The hollow column of a two-armed robot needs a foot that joins it to the base.

- The column is a steel box section of 170 (x) by 150 mm (y), with a 4 mm wall. It is welded on, and its axis is the datum.
- Below lies a loose 25 mm steel frame with a 156 x 130 mm opening, and under that a 20 mm plate with eight M8 threads at x = ±100, y = ±19 and ±57.
- The screws must go in from above with the column in place, and their heads may not stand proud.
- Two cables, 10 and 7 mm thick, rise through the middle.
- Stretched arms and a push bring up to 400 N m of forward moment.
- The edge stays in sight, and people's shoes touch it.
- Needed: 200 a year, for indoor use.

The column is welded on, so the foot is weldable S235, laser-cut from 25 mm plate. I make it 236 x 180 mm, which leaves 33 mm beside the column for the screws. The opening matches the frame's 156 x 130 mm. The tube is 162 x 142 mm inside, so its wall stands wholly on steel.

Under 400 N m, tipping over the front edge, the rearmost screws see about 760 N each. On a 15 mm lever and a strip 38 mm wide, that bends the plate with 3 MPa. The thickness is there for the heads: counterbores 14 mm wide and 9 mm deep hide them and leave 16 mm of steel beneath. Each clears the column's wall by 8 mm, so a key fits.

An 8 mm chamfer takes the sharp edge off the top. It is milled in the same stage as the counterbores. Powder coating follows the welding, which would burn it.

CAD program (FreeCAD, mm):

```python
"""Column foot. The column's axis stands at x = 0, y = 22, and z = 0 is the foot's underside."""

import FreeCAD as App
import Part
from FreeCAD import Vector

COLUMN_W = 170
COLUMN_D = 150
COLUMN_Y = 22
FOOT_W, FOOT_D, FOOT_R, FOOT_T, FOOT_CHAMFER = 236, 180, 14, 25, 8
FOOT_SCREW_X, FOOT_SCREW_PITCH = 100, 38
FOOT_WAY = COLUMN_W - 14, COLUMN_D - 20  # the opening through the foot and the frame below it
CLEARANCE = {2.5: 2.9, 3: 3.4, 4: 4.5, 5: 5.5, 6: 6.6, 8: 9}
COUNTERBORE = {3: 5.8, 4: 8, 5: 10, 6: 11, 8: 14}


def rounded(w, h, radius, thickness):
    block = Part.makeBox(w, h, thickness, Vector(-w / 2, COLUMN_Y - h / 2, 0))
    uprights = [e for e in block.Edges if abs(e.CenterOfMass.z - thickness / 2) < 0.01]
    return block.makeFillet(radius, uprights)


def counterbored(d, depth, mouth, seat):
    """A hole for a screw of size d, down from its mouth. The seat is how far below the mouth the sunk head lies."""
    down = Vector(0, 0, -1)
    hole = Part.makeCylinder(CLEARANCE[d] / 2, depth, mouth, down)
    return hole.fuse(Part.makeCylinder(COUNTERBORE[d] / 2, seat, mouth, down))


FOOT_SCREWS = [(side * FOOT_SCREW_X, COLUMN_Y + k * FOOT_SCREW_PITCH) for side in (1, -1) for k in (-1.5, -0.5, 0.5, 1.5)]
FOOT_HOLES = [counterbored(8, FOOT_T, Vector(x, y, FOOT_T), 9) for x, y in FOOT_SCREWS]

foot = rounded(FOOT_W, FOOT_D, FOOT_R, FOOT_T)
foot = foot.makeChamfer(FOOT_CHAMFER, [e for e in foot.Edges if e.CenterOfMass.z > FOOT_T - 0.01])
foot = foot.cut(rounded(*FOOT_WAY, FOOT_R, FOOT_T))
foot = foot.cut(FOOT_HOLES)

result = foot.removeSplitter()
Part.show(result)
```
